A 7 mm cable on a truck's mast must stay taut while the chain beside it stretches, so its standing end is to ride on a sliding sleeve that a spring pushes down. With the top of a fixed steel bar as datum, the bar is 25 mm thick with a 20 mm hole, the spring stands under it, 25 mm inside, 29 mm outside and 95 mm long in the middle position, and the cable comes up from below into a bought gland with 15 mm of M16 × 1.5 thread, on a washer 30 mm across and 3 mm thick. The sleeve must be able to rise 45 mm and sink 15 mm from there and then stop, against a cable pull of 18 to 53 N, without grease; 150 a year.

The forces are small, and what matters is that the sleeve never sticks. Brass slides dry in a steel hole and doesn't rust into it. The part is turned from bar and drilled through at 14.5 mm, so the cable passes with room.

The sliding length is 19.8 mm in diameter, 0.2 mm under the hole. Its top stands 15 mm above the bar, so the gland's washer lands on the bar after 15 mm of sinking. The upper 16 mm is threaded for the gland.

Below, the sleeve steps out to 24 mm, 45 mm under the bar, and that step ends the rise. The same 24 mm keeps the spring's lower coils centred. A flange of 31 mm, 5 mm thick, holds the spring's foot 120 mm below the datum, which gives it its 95 mm.

CAD program (build123d, mm):

```python
"""Tension sleeve. Z = 0 is the top of the fixed bar, in which it slides."""

from build123d import *

UP = (0, 0, 1)
LEAD_IN = 0.5
CUT = Mode.SUBTRACT


def rod(d, start, way, length, mode=Mode.ADD):
    with Locations(Plane(start, z_dir=way)):
        Cylinder(d / 2, length, align=(Align.CENTER, Align.CENTER, Align.MIN), mode=mode)


def disc(d, z0, z1, at=(0, 0), mode=Mode.ADD):
    rod(d, (*at, z0), UP, z1 - z0, mode)


def span(u, v, mode=Mode.ADD):
    with Locations((sum(u) / 2, sum(v) / 2)):
        Rectangle(abs(u[1] - u[0]), abs(v[1] - v[0]), mode=mode)


def turned(profile, grooves=(), plane=Plane.XZ):
    """The section to revolve about Z, from corners (radius, z), less grooves (radius, radius, z, z)."""
    with BuildSketch(plane) as section:
        Polygon(*counter_clockwise(profile), align=None)
        for r0, r1, z0, z1 in grooves:
            span((r0, r1), (z0, z1), CUT)
    return section.sketch


def counter_clockwise(corners):
    area = sum(a[0] * b[1] - a[1] * b[0] for a, b in zip(corners, [*corners[1:], corners[0]]))
    return corners if area > 0 else corners[::-1]


def lead_in(d, mouth, way):
    """Chamfers the mouth of a hole."""
    with Locations(Plane(mouth, z_dir=way)):
        Cone(d / 2 + LEAD_IN, d / 2, LEAD_IN, align=(Align.CENTER, Align.CENTER, Align.MIN), mode=CUT)


THICK = 25
CABLE_GLAND_D = 16
TENSION_TRAVEL = (-15, 45)
TENSION_HOLE = 20
TENSION_L = 95
TENSION_TOP, TENSION_STEP, TENSION_SEAT, TENSION_R = -TENSION_TRAVEL[0], -THICK - TENSION_TRAVEL[1], -THICK - TENSION_L, (TENSION_HOLE - 0.2) / 2
TENSION_END, TENSION_THREAD = TENSION_SEAT - 5, 16
TENSION_PROFILE = [(0, TENSION_END), (14.5, TENSION_END), (15.5, TENSION_END + 1), (15.5, TENSION_SEAT), (12, TENSION_SEAT), (12, TENSION_STEP), (TENSION_R, TENSION_STEP),
                   (TENSION_R, TENSION_TOP - LEAD_IN), (TENSION_R - LEAD_IN, TENSION_TOP), (0, TENSION_TOP)]
FINE_PITCH = 1.5

with BuildPart() as sleeve:
    revolve(turned(TENSION_PROFILE), Axis.Z)
    disc(CABLE_GLAND_D - FINE_PITCH, TENSION_END, TENSION_TOP, mode=CUT)
    disc(CABLE_GLAND_D, TENSION_TOP - TENSION_THREAD, TENSION_TOP, mode=CUT)  # M16 x 1.5
    lead_in(CABLE_GLAND_D - FINE_PITCH, (0, 0, TENSION_END), UP)

result = sleeve.part
```
